- Visible skirting board on the left end of a TV unit's plinth, in a classical style with a heavier foot.
- Behind it is a flat frame face, 590 from rear to front and 90 high, whose underside is 5 above the room's floor.
- A floor panel lies directly above the frame and overhangs it by 30 at this end. The board must stay under that overhang.
- At the front corner it meets the front skirting board at 90°. That board will take the same section as this one, and no end face may show there.
- The rear end faces the wall, 50 away.
- Loads: kicks and vacuum cleaners only; the frame carries the unit.
- Number needed: 300 a year.

This board covers the frame and gives the unit a visible foot. It is MDF, because the moulding is cut straight into the board and lacquered, with no grain to tear.

The section is one piece: a wall 15 thick and 90 high, with a lip at the foot 25 thick and 23 high. At 25 the lip stays 5 inside the floor panel's overhang. An 8 mm chamfer breaks the lip's upper edge, which would otherwise be a square ledge that chips and holds dust.

The section is constant, so it can be profiled along a length and then sawn. The front end is mitred at 45°, so the lip and chamfer run on round the corner. The back face is 590 long and the lip's outer face 615. The rear end is cut square because it faces the wall.

The part in OpenSCAD (millimetres):

```openscad
// Left plinth return.

$fn = 96;

DEPTH = 620;
OVERHANG = 30;
CASE_D = DEPTH - OVERHANG;
MOULDING = 25;
MOULDING_WALL = 15;
PLINTH_H = 90;
FOOT_H = 23;
FOOT_BEVEL = 8;
length = CASE_D;
height = PLINTH_H;
lip = FOOT_H;
edge_size = FOOT_BEVEL;
mitres = [false, true];

section = [
    [0, 0],
    [-MOULDING, 0],
    [-MOULDING, lip - edge_size],
    [-MOULDING + edge_size, lip],
    [-MOULDING_WALL, lip],
    [-MOULDING_WALL, height],
    [0, height],
];

left = length / 2 + (mitres[0] ? MOULDING : 0);
right = length / 2 + (mitres[1] ? MOULDING : 0);

module board() {
    rotate([90, 0, 90])
        linear_extrude(height = 2 * length, center = true)
            polygon(section);
}

module plan() {
    linear_extrude(height = height)
        polygon([
            [-left, -MOULDING],
            [right, -MOULDING],
            [length / 2, 0],
            [-length / 2, 0],
        ]);
}

intersection() {
    board();
    plan();
}
```
